A camera has to look over the jaws of a rotating claw and turn with them. Behind the jaws, the claw has a plain round neck, a 6061-T6 tube 50 mm outside with a 1.5 mm wall. It has a motor in it, so it can't be drilled.

We need the mount between neck and camera bracket. The bracket is a bent sheet with a flat foot, 20 mm wide along the neck. The foot lies 60 mm from the neck's axis and has two 4.5 mm holes, 14 mm apart across the neck. The row of holes marks the mount's middle; screw heads on a flange begin 12 mm behind it.

Camera and bracket weigh 0.3 kg. Allow for a knock of 100 N on the camera, 110 mm from the axis. The angle round the neck is set at assembly. Rain is to be expected. Yearly need: 100.

Since the neck can't be drilled, the mount clamps round it, which also lets the camera be turned to line up with the jaws.

It is a slit ring with a 50.1 mm bore and a 5 mm wall, closed by an M5 screw through two ears. Tightened to 2.5 N m, the screw pulls with 2.5 / (0.2 x 0.005) = 2.5 kN. At a friction of 0.15, even two opposite contacts hold 2 x 2,500 x 0.15 x 0.025 = 19 N m. The knock makes 11. The neck's thin wall sets the limit: under a ring 12 mm wide it is squeezed to about 2,500 / (12 x 1.5) = 139 MPa, and it yields at 240. The 5 N m that an M5 screw could take would make 278, so the screw is tightened with a torque wrench.

From the ring, a post 24 mm wide rises to the bracket's foot at 60 mm. Its end has two M4 threads, 10 mm deep.

At 12 mm thick, it leaves 6 mm to the screw heads behind. Ring, ears and post are one outline, so it is milled from 6061-T6 plate and anodised.

CAD program (build123d, mm):

```python
"""Camera collar."""

import math
from build123d import *

PITCH = {2: 0.4, 2.5: 0.45, 3: 0.5, 4: 0.7, 5: 0.8, 6: 1, 8: 1.25, 10: 1.5, 12: 1.75}
CLEAR = {2: 2.4, 3: 3.4, 4: 4.5, 5: 5.5, 6: 6.6, 8: 9, 10: 11}
SLIT = 2
COLLAR_T = 18
COLLAR_WALL = 5
EAR_W = 18
EAR_OUT = 8
NECK_D = 50
YOKE_FOOT = 60
YOKE_SCREW = 7
CAMERA_COLLAR_T = 12
ADD, CUT = Mode.ADD, Mode.SUBTRACT
TOP, END, SIDE = Plane.XY, Plane.YZ, Plane.XZ  # SIDE's normal points to -y
MIDDLE = ((0, 0),)


def rod(d, z0, z1, at=MIDDLE, plane=TOP, mode=ADD):
    with Locations(*[plane.location * Pos(x, y, (z0 + z1) / 2) for x, y in at]):
        Cylinder(d / 2, abs(z1 - z0), mode=mode)


def cone(d0, z0, d1, z1, at=MIDDLE, plane=TOP, mode=ADD):
    with Locations(*[plane.location * Pos(x, y, (z0 + z1) / 2) for x, y in at]):
        Cone(*((d0 / 2, d1 / 2) if z0 < z1 else (d1 / 2, d0 / 2)), abs(z1 - z0), mode=mode)


def hole(d, mouth, floor, at=MIDDLE, plane=TOP, lead=0):
    """A hole from its mouth to its floor, with a lead-in or countersink of that depth."""
    rod(d, mouth, floor, at, plane, CUT)
    if lead:
        cone(d + 2 * lead, mouth, d, mouth + math.copysign(lead, floor - mouth), at, plane, CUT)


def tapped(d, mouth, floor, at=MIDDLE, plane=TOP):
    """A blind thread, with 2.5 pitches of core hole under it."""
    hole(d, mouth, floor, at, plane)
    hole(d - PITCH[d], floor, floor + math.copysign(2.5 * PITCH[d], floor - mouth), at, plane)


def pad(face, z0, z1, plane=TOP, mode=ADD):
    extrude(plane.offset(z0) * face, amount=z1 - z0, dir=plane.z_dir, mode=mode)


def slit_collar(bore, post, post_w):
    """A ring with clamping ears toward -y and a post toward +y."""
    r = bore / 2 + COLLAR_WALL
    with BuildSketch(mode=Mode.PRIVATE) as face:
        Circle(r)
        with Locations((0, -(r + 15) / 2)):
            Rectangle(EAR_W, r + 15)
        with Locations((0, post / 2)):
            Rectangle(post_w, post)
        fillet([v for v in face.vertices() if abs(math.hypot(v.X, v.Y) - r) < 0.01 and abs(v.Y) > 1], 4.5)
        fillet(face.vertices().group_by(Axis.Y)[0], 2)
        Circle(bore / 2 + 0.05, mode=CUT)
        with Locations((0, -r)):
            Rectangle(SLIT, 2 * r, mode=CUT)
    return face.sketch


screw = [(-NECK_D / 2 - COLLAR_WALL - EAR_OUT, 0)]
with BuildPart() as collar:
    pad(slit_collar(NECK_D, YOKE_FOOT, 24), -CAMERA_COLLAR_T / 2, CAMERA_COLLAR_T / 2)
    tapped(4, -YOKE_FOOT, 10 - YOKE_FOOT, [(s * YOKE_SCREW, 0) for s in (1, -1)], SIDE)
    hole(CLEAR[5], 0, COLLAR_T, screw, END)
    hole(5, 0, -COLLAR_T, screw, END)

result = collar.part
```
